The front panel of a mower's hood closes the machine's face and carries two headlamps. 400 a year.

Datum: x back from the front edges of the side walls, y from the middle, z up from the floor, in mm.

- Side walls: inner faces at y = ±292. Each has two 7 mm holes for M6 screws from outside, at x 13, z 311 and x 25, z 422.
- Two frame brackets below: tops at z 293, with M6 screws from below at x 12, y ±170.
- Hood top, of thin steel sheet, joined for good: its front edge is level at z 475, x 46, between y = ±97. From there it falls to z 436, x 19 at y = ±290.
- Headlamps: 84 mm across, 0.14 kg, on one M10 stud each, at y ±170, z 357, facing straight ahead.
- The screws' threads must be in this panel, since nobody can reach behind it.
- Rain, stones and branches.

The lamps need an upright face, and the hood top's edge lies further back. So the panel stands upright to z 411 and then leans back 35 degrees to meet that edge. One straight crease does it, and 400 a year don't pay for a press tool. I cut it from 1.5 mm DC01, fold it and weld it to the hood top with a 0.25 mm root gap.

The upright part is 118 mm high, which gives each 84 mm lamp a flat seat round its 10.5 mm hole.

A flange folds 24 mm back along the bottom. It rests on the two brackets and stiffens the lower edge. An ear folds back at each end, 0.3 mm inside the wall, and rises behind the leaning facet to reach the upper screw.

The flange has two holes of 8.7 mm and each ear two more. They take M6 clinch nuts, so all six screws go in from outside.

The model, in CadQuery:

```python
"""Nose. The front edges of the side walls lie at x = -409 here; y and z start from the datum."""

import math
import cadquery as cq

SIDES = (-1, 1)  # left, right
CUT_PLAY = 0.3
HALF_W = 295
WALL_T = 3
INSIDE = HALF_W - WALL_T
NOSE_X, NOSE_BOTTOM, NOSE_CREASE, NOSE_LEAN = -409, 293, 411, 35
NOSE_SCREWS = [(-396, 311), (-384, 422)]
NOSE_FOOT = 24
CHIN_X = -397
SKIN_T = 1.5
SEAM = 0.25  # root gap of the welded creases
HOOD_HALF = INSIDE - CUT_PLAY - SKIN_T
CORNER_Z, CROWN_Z, CROWN_Y = 436, 475, 97
LAMP_Y = 170
LAMP_Z = 357


def sin(degrees):
    return math.sin(math.radians(degrees))


def cos(degrees):
    return math.cos(math.radians(degrees))


def rounded(corners):
    """A polygon of corners (x, y) or (x, y, radius)."""
    points = [c[:2] for c in corners]
    sketch = cq.Sketch().polygon(points + points[:1])
    for x, y, radius in [c for c in corners if len(c) == 3 and c[2]]:
        sketch = sketch.vertices(cq.selectors.NearestToPointSelector((x, y, 0))).fillet(radius).reset()
    return sketch


def bent(points, t):
    """The section of a folded sheet: one face runs through the points and the metal lies to its left."""
    points = [cq.Vector(*p) for p in points]
    runs = [(b - a).normalized() for a, b in zip(points, points[1:])]
    face, back = [], []
    for p, before, after in zip(points, runs[:1] + runs, runs + runs[-1:]):
        q = p + cq.Vector(0, 0, 1).cross(before + after) * (t / (1 + before.dot(after)))
        turn = before.cross(after).z
        outer, inner = (0, 0) if abs(turn) < 1e-6 else (2 * t, t) if turn > 0 else (t, 2 * t)
        face.append((p.x, p.y, outer))
        back.append((q.x, q.y, inner))
    return rounded(face + back[::-1])


inner, outside, half = NOSE_X + SKIN_T, HOOD_HALF + SKIN_T, HOOD_HALF - SKIN_T
facet = cq.Plane(origin=(inner, 0, NOSE_CREASE), xDir=(sin(NOSE_LEAN), 0, cos(NOSE_LEAN)), normal=(-cos(NOSE_LEAN), 0, sin(NOSE_LEAN)))
corner, crown = ((z - NOSE_CREASE) / cos(NOSE_LEAN) - SEAM for z in (CORNER_Z, CROWN_Z))
low, high, (ear_x, ear_z) = NOSE_BOTTOM + 4, NOSE_CREASE - 6, NOSE_SCREWS[1]
ear = [(inner + SKIN_T, low), (ear_x, low, 4), (ear_x, high, 10), (ear_x + 10, ear_z - 4, 4), (ear_x + 10, ear_z + 9, 6), (ear_x - 7, ear_z + 9, 4), (inner + 5, high), (inner + SKIN_T, high)]
foot = NOSE_BOTTOM + SKIN_T

crease_end = (inner + 5 * sin(NOSE_LEAN), NOSE_CREASE + 5 * cos(NOSE_LEAN))
skin = (
    cq.Workplane("XZ")
    .placeSketch(bent([(NOSE_X + NOSE_FOOT, foot), (inner, foot), (inner, NOSE_CREASE), crease_end], SKIN_T))
    .extrude(half, both=True)
)

hood_edge = [(3, -HOOD_HALF - 1), (corner, -HOOD_HALF - 1), (corner, 1 - HOOD_HALF), (crown, -CROWN_Y)]
hood = (
    cq.Workplane(facet)
    .polyline(hood_edge + [(x, -y) for x, y in reversed(hood_edge)])
    .close()
    .extrude(SKIN_T)
)

turn = [(NOSE_X + 6, outside), (NOSE_X, outside), (NOSE_X, half - 3)]
flange = cq.Workplane("XY", origin=(0, 0, low)).placeSketch(bent(turn, SKIN_T)).extrude(high - low)
ear_plate = (
    cq.Workplane("XZ", origin=(0, outside, 0))
    .placeSketch(rounded(ear).push(NOSE_SCREWS).circle(8.7 / 2, mode="s").reset())
    .extrude(SKIN_T)
)
cheek = flange.union(ear_plate)

lamp_holes = (
    cq.Workplane("YZ", origin=(NOSE_X, 0, LAMP_Z))
    .pushPoints([(side * LAMP_Y, 0) for side in SIDES])
    .circle(5.25)
    .extrude(SKIN_T)
)
chin_holes = (
    cq.Workplane("XY", origin=(CHIN_X, 0, NOSE_BOTTOM))
    .pushPoints([(0, side * LAMP_Y) for side in SIDES])
    .circle(8.7 / 2)
    .extrude(SKIN_T)
)

result = (
    skin.union(hood)
    .union(cheek)
    .union(cheek.mirror("XZ"))
    .cut(lamp_holes)
    .cut(chin_holes)
)
```
